A toy dinosaur waves small arms that are hollow and made in two halves. This is the half of the right arm that faces the body and turns in the shoulder.

Datum: the shoulder axis, in the plane where the halves meet; depth counts toward the body.
- Outer half, glued on: two pegs, 1.7 mm across and 1.8 mm long, 11 mm ahead and 7 below the axis, and 34.5 ahead and 2.8 above. These places are counted with the arm 7 degrees below its rest.
- The body's face lies at a depth of 8 mm. Its bearing is 5 mm long, with a 10.25 mm hole.
- Three slots in that face limit the swing to 25 degrees up and 15 down: radius 6.55 mm, 3.8 mm deep, each 72 degrees wide. One reaches from 31 degrees ahead of straight up to 41 behind it; the others follow at steps of 120 degrees.
- Behind the bearing sits a lever 4.5 mm wide, with a 6.7 mm hole and a flat 2.65 mm from its centre. It moves the arm. In its neutral position the flat lies ahead of the axis and below it, square to a line that falls forward at 55 degrees. A 2.6 x 8 mm tapping screw with a 0.8 mm washer holds the lever on the peg.
- At rest the lever is in its neutral position, and the arm hangs 7 degrees higher than the left arm does.
- A child may push with 10 N at the claws, 51 mm from the axis.
- 100,000 are needed a year.

Shell and shoulder peg are one injection moulding in ABS, so no joint lies between the arm and the stops that protect it.

From the body's face inward the peg steps down, and each step has one task. Three keys, each 32 degrees wide and 3.6 mm long, move in the 72 degree slots and leave 40 degrees of swing. A 9.9 mm journal runs in the bearing. A 6.6 mm end with a flat turns with the lever, and a pilot hole in it takes the retaining screw.

With 10 N at 51 mm, the keys share 510 N mm. At a radius of about 5.7 mm that is 30 N each, which spares the lever.

Keys and flat are turned by 7 degrees against the arm, which gives the higher rest position. The wall is 1.6 mm. The peg is hollowed from the arm's side. If the hollow ended at a depth of 6 mm, a thick lump would remain beyond it, with 4 mm of ABS round the pilot hole at the journal and 5.4 mm at the keys, which would cool slowly and sink. So a 6 mm bore carries the hollow on to a depth of 11.5 mm. That leaves 2 mm at the journal, 3.4 mm at the keys and a floor of 1.7 mm where the journal ends. The screw's tip, at 10.5 mm, then stands 1 mm into the bore, but up to there its point is thinner than the pilot hole, so no grip is lost. Two blind holes take the outer half's pegs.

The part in CadQuery (millimetres):

```python
"""Right inner arm.

The shoulder axis stands at x = -4, y = 128, and the halves meet at z = 0. x runs rearward, y up and z toward the body.
The arm is drawn 7 degrees below its place at rest.
"""

import cadquery as cq
from math import asin, atan2, copysign, cos, degrees, dist, hypot, pi, radians, sin, sqrt, tan

DRAFT = 0.6  # ribs, bosses and bores
LEAN = 0.06  # a skin leans in from its parting line by this share of its shoulder
DEEP = 50  # further than any skin stands from its seam
SHOULDER = (-4, 128)
ARM_Y = 39.4
RIGHT_ARM_RAISED = 7
NECK_LEAN = 17
NECK = cq.Location((6.5, 145, 0), (0, 0, 1), NECK_LEAN)  # y along the neck, from the foot of the collar
ARM = [(3.4, 129.6, 3.5, 128, 0.8, 2), (1.5, 133.7, 2.3, 123.7, 4.3, 2), (-3, 135.4, -1, 119.8, 6.1, 2), (-10, 133.7, -7, 115.5, 6.6, 2), (-17, 130, -15, 112, 6.3, 2),
       (-21.3, 126.8, -22, 110.3, 5.6, 2), (-23.2, 126, -27.3, 110.2, 5.2, 2), (-25.3, 127.4, -31.5, 115, 5.4, 2), (-28.5, 130.2, -34.7, 121, 4.9, 2), (-31.3, 133.6, -36.8, 124.6, 4.5, 2),
       (-35.5, 136, -39.2, 126, 5.2, 2), (-41.5, 135, -42.7, 126.3, 5.1, 2), (-48, 130.7, -47.5, 125, 3.6, 2), (-52.5, 125.9, -51.5, 123.2, 1.9, 2), (-54.6, 123.4, -53.9, 122.4, 0.7, 2)]

BIG_PILOT = 2.05
END_PLAY = 0.2
WAVE_Y = -38
WAVE_BALL = 3.6
SHOULDER_PAD = 31.4
SHOULDER_D = 10
SHOULDER_DEPTH = 5
SHOULDER_STUB = 13.2
SHOULDER_KEY, SHOULDER_KEY_R, SHOULDER_KEY_LENGTH = 16, 6.4, 3.6  # three keys: half their angle
SPIGOT_D = 6.6
SPIGOT_FLAT = 2.6
ARM_LEVER_WIDTH = 4.5
LEAF = (5.4, 6.3)
ARM_PEGS = [(-15, 121), (-38.5, 130.8)]


def polar(radius, angle):
    return radius * cos(radians(angle)), radius * sin(radians(angle))


def glide(rows, knots, at):
    """The row at a place between the knots, on a smooth curve through all rows."""
    k = min(max(sum(knot <= at for knot in knots) - 1, 0), len(knots) - 2)
    step = knots[k + 1] - knots[k]
    t = min(max((at - knots[k]) / step, 0), 1)

    def slope(i, column):
        sides = [(knots[j + 1] - knots[j], rows[j + 1][column] - rows[j][column]) for j in (i - 1, i) if 0 <= j < len(rows) - 1]
        return sum(rise / run ** 2 for run, rise in sides) / sum(1 / run for run, _ in sides)

    return [(1 + 2 * t) * (1 - t) ** 2 * a + t * t * (3 - 2 * t) * b + step * t * (1 - t) * ((1 - t) * slope(k, c) - t * slope(k + 1, c))
            for c, (a, b) in enumerate(zip(rows[k], rows[k + 1]))]


def even(rows, count, columns=2):
    """So many rows at even steps along the curve through the given ones."""
    knots = [0]
    for a, b in zip(rows, rows[1:]):
        knots.append(knots[-1] + dist(a[:columns], b[:columns]))
    return [glide(rows, knots, knots[-1] * k / (count - 1)) for k in range(count)]


def vault(arches):
    """A solid lofted through arches that stand on one plane."""
    wires = [cq.Wire.assembleEdges([cq.Edge.makeSpline(a, parameters=list(range(len(a))))]) for a in arches]
    roof = next(face for face in cq.Solid.makeLoft(wires).Faces() if face.geomType() == "BSPLINE")
    edges = sorted(roof.Edges(), key=lambda e: abs(e.positionAt(0.5).z - arches[0][0].z))
    chords = [cq.Edge.makeLine(e.startPoint(), e.endPoint()) for e in edges[2:]]
    outlines = [[edges[0], chords[0], edges[1], chords[1]], [edges[2], chords[0]], [edges[3], chords[1]]]
    flats = [cq.Face.makeFromWires(cq.Wire.assembleEdges(outline)) for outline in outlines]
    return cq.Solid.makeSolid(cq.Shell.makeShell([roof, *flats]))


def limb(rows, wall=0.0, count=28):
    """Half a limb on the plane XY. A row is an arch: its two feet (x, y, x, y), its height and its fullness. With wall: the room inside."""
    rows, arches = even(rows, count, columns=5), []
    for k, row in enumerate(rows):
        before, after = rows[max(k - 1, 0)], rows[min(k + 1, count - 1)]
        a, b = cq.Vector(*row[:2]), cq.Vector(*row[2:4])
        across = (b - a).normalized()
        runs = [cq.Vector(after[i] - before[i], after[i + 1] - before[i + 1]) for i in (0, 2)]
        a, b = [p + across * (way * wall / max(across.cross(run.normalized()).Length, 0.5)) for p, way, run in zip((a, b), (1, -1), runs)]
        height = row[4] - wall * hypot(1, 2 * (after[4] - before[4]) / (runs[0] + runs[1]).Length)
        arch = []
        for i in range(17):
            c, s = cos(i * pi / 16), sin(i * pi / 16) * (i < 16)
            r = (abs(c) ** row[5] + s ** row[5]) ** (-1 / row[5])
            arch.append((a + b) * 0.5 + (a - b) * (0.5 * r * c * (1 - LEAN * r * s)) + cq.Vector(0, 0, height * r * s))
        arches.append(arch)
    return vault(arches)


def cone(x, y, d, z0, z1, draft=DRAFT):
    """Round, d across at z0, and wider toward z1 by the draft (narrower if that is negative)."""
    height = abs(z1 - z0)
    base, way = cq.Vector(x, y, z0), cq.Vector(0, 0, copysign(1, z1 - z0))
    if not draft:
        return cq.Solid.makeCylinder(d / 2, height, base, way)
    return cq.Solid.makeCone(d / 2, d / 2 + height * tan(radians(draft)), height, base, way)


def keyed(plane, d, radius, half):
    """The outline of a shoulder's peg with its three keys."""
    plan = plane.moveTo(*polar(d / 2, 90 - half))
    for middle in (90, 210, 330):
        plan = (
            plan.lineTo(*polar(radius, middle - half))
            .threePointArc(polar(radius, middle), polar(radius, middle + half))
            .lineTo(*polar(d / 2, middle + half))
            .threePointArc(polar(d / 2, middle + 60), polar(d / 2, middle + 120 - half))
        )
    return plan.close()


def arm_lever_angle():
    """The lever's angle in its neutral position, in side view: its leaf lies against a round-ended pin that turns with the neck and lifts the arm."""
    pin = (NECK * cq.Location((0, WAVE_Y, 0))).toTuple()[0]
    x, y = pin[0] - SHOULDER[0], pin[1] - SHOULDER[1]
    return degrees(atan2(y, x)) + 90 + degrees(asin((LEAF[0] - WAVE_BALL / 2) / hypot(x, y)))


def spigot(plane):
    """The end of an arm's peg, with its flat."""
    y = sqrt((SPIGOT_D / 2) ** 2 - SPIGOT_FLAT ** 2)
    return plane.moveTo(-SPIGOT_FLAT, -y).threePointArc((SPIGOT_D / 2, 0), (-SPIGOT_FLAT, y)).close()


def shoulder_plane(z, angle):
    return cq.Workplane("XY", origin=(*SHOULDER, z)).transformed(rotate=(0, 0, angle))


pad = ARM_Y - SHOULDER_PAD
shoulder_end = pad + SHOULDER_DEPTH + END_PLAY
end = shoulder_end + ARM_LEVER_WIDTH

# An arm that is raised at rest has its keys and its flat turned back by as much.
keys = keyed(shoulder_plane(pad, RIGHT_ARM_RAISED), SHOULDER_D, SHOULDER_KEY_R, SHOULDER_KEY).extrude(SHOULDER_KEY_LENGTH, taper=0.55)
lever_seat = spigot(shoulder_plane(shoulder_end, RIGHT_ARM_RAISED + arm_lever_angle())).extrude(ARM_LEVER_WIDTH, taper=0.55)

skin = (
    cq.Workplane(obj=limb(ARM, count=48))
    .union(cone(*SHOULDER, SHOULDER_STUB, pad, 1.5, 1))
    .union(keys)
    .union(cone(*SHOULDER, SHOULDER_D - 0.08, pad, shoulder_end, -0.55))
    .union(lever_seat)
)

# The room inside the shell, less its ribs
room = cq.Workplane(obj=limb(ARM[1:-2], 1.6, 40))
for x, y in ARM_PEGS:
    room = room.cut(cone(x, y, 3.8, 0, DEEP))

# the hollow, and the bore that carries it on into the peg
room = room.union(cone(*SHOULDER, SHOULDER_STUB - 4.4, pad - 2, 0)).union(cone(*SHOULDER, 6, shoulder_end - 1.7, pad - 3))
for x, y in ARM_PEGS:
    room = room.union(cone(x, y, 1.85, 0, 2.2, 0))

result = skin.cut(cone(*SHOULDER, BIG_PILOT, end, pad - 2, -0.55)).cut(room)
```
